- The joint at the foot of an engine stand's post. The customer slides the stand's leg into it and fixes it free of rattle with spanners.
- Datum: the mouth. The leg is a coated 50 mm square tube that goes in 145 mm.
- Under load the leg pushes up at the mouth with 10.5 kN and down at its tail with 8.4 kN.
- On top stands a hollow post, 40 mm wide and 80 deep, welded on with its centre 105 mm from the mouth. Its upper end is closed, so liquid must drain downward.
- Below, a 6 mm foot plate is welded on from 94 to 149 mm.
- An M10 bolt comes up through the foot plate at 118 mm and into the leg's floor.
- 4,000 a year; damp rooms.

Square S355 tube, 60 × 60 × 4, has a 52 mm bore: 2 mm over the leg, which lets a powder-coated leg slide in. It is bought with the inner weld seam scarfed, since a raised seam would use up that play. Sawn 150 mm long, it covers the leg's whole insertion.

The rattle is taken out in the direction of the load. A 12.5 mm hole in the floor, 28 mm from the mouth, locates an M10 weld nut. Its screw lifts the leg against the roof, where the load pushes it anyway. The bolt at 118 mm draws the tail onto the floor. The 10.5 and 8.4 kN then pass from tube to tube and neither screw carries them.

The hole at 118 mm runs through the roof as well. It opens inside the post's foot and drains it. The 60 mm width leaves 10 mm beside the post. The tube's rounded corner takes the outer 6 mm, so each weld has 4 mm of flat: room for a fillet with a 4 mm leg.

CAD program (FreeCAD, mm):

```python
"""Socket."""

import FreeCAD as App
import Part
from FreeCAD import Vector

SOCKET, SOCKET_WALL, SOCKET_R, SOCKET_L, SOCKET_Y = 60, 4, 6, 150, -118
CLAMP_AT = 28
SOCKET_HOLE = 12.5
EDGE = 0.5


def rounded_bar(w, h, r, length):
    bar = Part.makeBox(w, length, h, Vector(-w / 2, 0, -h / 2))
    long_edges = [e for e in bar.Edges if abs(e.tangentAt(e.FirstParameter).y) > 0.99]
    return bar.makeFillet(r, long_edges)


def box_section(w, h, wall, r, length):
    bore = rounded_bar(w - 2 * wall, h - 2 * wall, max(r - wall, EDGE), length)
    return rounded_bar(w, h, r, length).cut(bore)


tube = box_section(SOCKET, SOCKET, SOCKET_WALL, SOCKET_R, SOCKET_L)

clamp_hole = Part.makeCylinder(
    SOCKET_HOLE / 2, SOCKET, Vector(0, CLAMP_AT, -SOCKET)
)

# passes the tail bolt below and drains the post above
tail_hole = Part.makeCylinder(
    SOCKET_HOLE / 2, 2 * SOCKET, Vector(0, -SOCKET_Y, -SOCKET)
)

result = tube.cut(clamp_hole).cut(tail_hole)
Part.show(result)
```
